Hold a tape reel still while its cartridge is out of the drive: 71 N·mm, either way. Lifted from below, the part must let go completely.

Datum: the hub's underside, z 0, on the reel axis; mm.

- Hub: three arcs of face teeth, 5° pitch, radius 13 to 15.5, roots z 5.4, tips z 6, 0.3 wide at the tip.
- Case: a fixed cross hangs from the ceiling, z 17.2, down to z 10. Bars 14.4 × 1.4 with round ends, tapering 0.6° per side. It must stop you turning but let you slide.
- Spring: Ø20.4 outside, Ø18.8 inside, between you and the ceiling; 2.9 N at 9.7 long.
- Release plate: turns below you. Its dent, radius 5, has its bottom at z 4.3 and lifts you 2.4 in the case, while the hub rises 0.6. You must stop on the ceiling at 3.
- Entry bore: Ø36.6.

One million a year.

It slides on a plastic guide and rubs on a turning plate, so acetal, injection moulded, is the natural choice.

A disc of 15.7 mm radius carries 72 teeth, 0.6 mm high, all round, so it drops into the hub's arcs at any 5° step. The flattest part of the flanks lies 28° from the axis: 2.9/tan 28° × 15.5 = 84 N·mm without friction, above the 71 asked.

The cross-shaped socket has 0.2 mm of play and round ends, so the lock leans equally little in every direction. It stands 6.7 mm above the disc, overlaps the guide by 4.2 mm at rest and meets the ceiling after 3 mm. A 0.6 mm funnel finds the guide at assembly.

The spring sits round the socket on the 1.5 mm disc, inside a stiffening rim. Below, a round lug of 2.2 mm radius touches the plate at one point on the axis, so the turning plate drags little.

The model, in FreeCAD:

```python
"""Brake lock. Here z 0 is the underside of its disc, 6 mm above the hub's underside."""

from math import pi, radians, tan

import FreeCAD as App
import Part
from FreeCAD import Vector

HEIGHT = 21.5
WALL = 1.5
FLOOR = 2
RIB = 1.2
FINE_DRAFT = 0.6
PLAY = 0.2
HALF = HEIGHT / 2
DEEP = HALF - FLOOR  # seam to floor
SEAT_H = 0.3
HUB_FLOOR = 2
BRAKE_R = (13, 15.5)
BRAKE_TEETH = 72
BRAKE_H = 0.6
TOOTH_TIP = 0.3
RELEASE_T = 2
SLEEVE_H = 0.8
DENT_DEPTH = 0.5
LUG_R = 2.2
LOCK_Z, LOCK_T, CROSS_L, GUIDE_T, GUIDE_H, GUIDE_PLAY = 6, 1.5, 14.4, 1.4, 7.2, 0.2
FUNNEL = 0.6
LOCK_LIFT = 3
RELEASE_Z = HUB_FLOOR + SLEEVE_H
LOCK_R = BRAKE_R[1] + PLAY
REEL_Z = SEAT_H - DEEP  # from the seam
BRAKE_SPRING = {"wire": 0.8, "outer": 20.4, "active_coils": 2.5, "free_length": 23,
                "fitted_length": DEEP - REEL_Z - LOCK_Z - LOCK_T}

ORIGIN = Vector(0, 0, 0)
X_AXIS = Vector(1, 0, 0)
Z_AXIS = Vector(0, 0, 1)


def tooth(sections):
    """A face tooth on z = 0, along +x, through sections of (radius, half the root, height)."""
    wires = []
    for r, root, height in sections:
        points = [(-root, 0), (root, 0), (TOOTH_TIP / 2, height), (-TOOTH_TIP / 2, height)]
        wires.append(Part.makePolygon([Vector(r, y, z) for y, z in points + points[:1]]))
    return Part.makeLoft(wires, True)


def brake_tooth():
    return tooth([(r, pi * r / BRAKE_TEETH - TOOTH_TIP * 0.7, BRAKE_H) for r in BRAKE_R])


def cross(length, width, height):
    """Two crossed bars on z = 0, drafted, with conical inner corners."""
    draft = height * tan(radians(FINE_DRAFT))
    end, side = length / 2, width / 2
    top_end, top_side = end - draft, side - draft

    # outline of the arm along +y, at the bottom and at the top
    low = [Vector(x, y, 0) for x, y in
           [(-side, side), (-side, end), (side, end), (side, side)]]
    high = [Vector(x, y, height) for x, y in
            [(-top_side, side), (-top_side, top_end), (top_side, top_end), (top_side, side)]]

    walls = [
        Part.Face(Part.makePolygon([low[i], low[i + 1], high[i + 1], high[i], low[i]]))
        for i in range(3)
    ]
    walls.append(Part.LineSegment(low[3], high[3]).toShape().revolve(low[3], Z_AXIS, 90))
    rim = [Part.LineSegment(high[i], high[i + 1]).toShape() for i in range(3)]
    rim.append(Part.makeCircle(draft, Vector(side, side, height), Z_AXIS, 180, 270))

    faces, bottom, top = [], [], []
    for angle in (0, -90, -180, -270):
        turn = App.Rotation(Z_AXIS, angle)
        faces += [wall.rotated(ORIGIN, Z_AXIS, angle) for wall in walls]
        bottom += [turn.multVec(point) for point in low]
        top += [edge.rotated(ORIGIN, Z_AXIS, angle) for edge in rim]

    # each inner corner is shared by two arms
    outline = [point for i, point in enumerate(bottom) if i % 4 != 3]
    faces.append(Part.Face(Part.makePolygon(outline + outline[:1])))
    faces.append(Part.Face(Part.Wire(top)))
    return Part.makeSolid(Part.makeShell(faces))


def guide(top, depth, play=0):
    """The lock's cross guide, down from top. Its round ends leave the same play in every direction."""
    r_top = (GUIDE_T + play) / 2
    r_bottom = r_top - depth * tan(radians(FINE_DRAFT))
    reach = (CROSS_L + play) / 2 - r_top
    bar = Part.makeWedge(
        -r_bottom, 0, -reach, -reach, -r_top,
        r_bottom, depth, reach, reach, r_top,
    ).rotated(ORIGIN, X_AXIS, 90)
    end = Part.makeCone(r_bottom, r_top, depth, Vector(0, reach, 0), Z_AXIS, 180)
    slot = bar.multiFuse([end, end.rotated(ORIGIN, Z_AXIS, 180)]).removeSplitter()
    slots = slot.fuse(slot.rotated(ORIGIN, Z_AXIS, 90)).removeSplitter()
    return slots.translated(Vector(0, 0, top - depth))


# Slides on the cross guide and holds the reel by its teeth
socket = BRAKE_SPRING["fitted_length"] - LOCK_LIFT
tip = RELEASE_Z + RELEASE_T - DENT_DEPTH - LOCK_Z

part = Part.makeCylinder(LOCK_R, LOCK_T + RIB)

# spring seat, inside a stiffening rim
part = part.cut(Part.makeCylinder(LOCK_R - WALL, RIB, Vector(0, 0, LOCK_T)))

# pivot lug
part = part.fuse(Part.makeSphere(LUG_R, Vector(0, 0, tip + LUG_R)))

down_tooth = brake_tooth().rotated(ORIGIN, X_AXIS, 180)
part = part.multiFuse(
    [down_tooth.rotated(ORIGIN, Z_AXIS, i * 360 / BRAKE_TEETH) for i in range(BRAKE_TEETH)]
).removeSplitter()

bars = cross(CROSS_L + GUIDE_PLAY + 2 * RIB, GUIDE_T + GUIDE_PLAY + 2 * RIB, socket)
part = part.fuse(bars.translated(Vector(0, 0, LOCK_T)))
part = part.cut(guide(LOCK_T + socket, GUIDE_H + PLAY, GUIDE_PLAY))

top_face = max(part.Faces, key=lambda face: face.CenterOfMass.z)
mouth = min(top_face.Wires, key=lambda wire: wire.BoundBox.XLength)
part = part.makeChamfer(FUNNEL, mouth.Edges)

result = part
Part.show(result)
```
